The tailstock of a tube-welding machine has a hollow stand, and a barrel rises out of its top. This plate closes the stand's outer end. Heights are from its foot.

1. It stands on a flat base plate.
2. Two side plates end against its inner face. Their outer faces are 292 mm apart at the foot and 149 mm apart at 326 mm, where the stand ends.
3. A shelf inside the stand meets it at 151 to 164 mm.
4. The barrel is 152.4 mm across and passes over this end. Its axis is at 362.6 mm when lowered, and it rises straight up from there. A cap 157 mm across is screwed to the barrel's outer end; the cap's inner face is flush with this plate's outer face.
5. The work pushes the raised barrel outwards with 2 kN, 553 mm above the foot. The stand is 260 mm long.
6. Operators touch its edges. 240 a year.

The plate takes the stand's outline and covers the ends of both side plates, all but 1 mm at their top inner corners, so one outside weld joins each edge.

The lowered barrel dips 40 mm below the stand's top. A round notch of 79.5 mm radius clears it by 3.3 mm and its cap by 1 mm, and is open upwards, so the barrel can rise. That leaves a horn about 4 mm wide at each upper corner, which carries nothing.

The cap sets the notch's size, not the barrel. A notch that clears only the barrel by 1 mm has a radius of 77.2 mm. The cap's radius is 78.5 mm, 1.3 mm more, and there is no gap between its inner face and the plate's outer face. If the plate is welded on slightly too far out, the cap catches on such a notch before the barrel is down.

The outward push makes 2 x 553 = 1,100 N m at the foot. Over the stand's length this presses the plate down with about 4.3 kN, little for 9.53 mm of S235 on a 292 mm foot. It is laser-cut in one pass with no holes to drill, and its edges are broken by 0.3 mm for the operator's hands.

The part in OpenSCAD (millimetres):

```openscad
// Stand front.

$fn = 360;

PLATE_10 = 9.53;
PLATE_16 = 15.88;
EDGE_BREAK = 0.3;  // cut edges that a hand meets, on pieces too large for the tumbler, are dressed by hand before the finish
FRAME_TOP = 314;
DECK = FRAME_TOP + PLATE_10;
SBR_TOP = 70;
SLED_Z = DECK + SBR_TOP;
STAND_FOOT = 146;
STAND_TOP = 74.5;
STAND_H = 326;
STAND_Z = SLED_Z + PLATE_16;
BARREL_Z = 772;
END_D = 157;  // the barrel's cap, which is wider than the barrel
eps = 0.01;

module stand_outline() {
    polygon([
        [-STAND_FOOT, 0], [STAND_FOOT, 0],
        [STAND_TOP, STAND_H], [-STAND_TOP, STAND_H]
    ]);
}

// The full outline, with its edges broken on both faces.
module stand_blank() {
    hull() {
        linear_extrude(PLATE_10)
            offset(delta = -EDGE_BREAK) stand_outline();
        translate([0, 0, EDGE_BREAK])
            linear_extrude(PLATE_10 - 2 * EDGE_BREAK) stand_outline();
    }
}

// Clearance for the barrel, flared at both faces to break the edges of the arc.
module barrel_gap(gap_d) {
    r = gap_d / 2 + 1;
    flare = r + EDGE_BREAK + eps;
    rotate_extrude()
        polygon([
            [0, -eps], [flare, -eps],
            [r, EDGE_BREAK], [r, PLATE_10 - EDGE_BREAK],
            [flare, PLATE_10 + eps], [0, PLATE_10 + eps]
        ]);
}

difference() {
    stand_blank();
    translate([0, BARREL_Z - STAND_Z, 0]) barrel_gap(END_D);
}
```
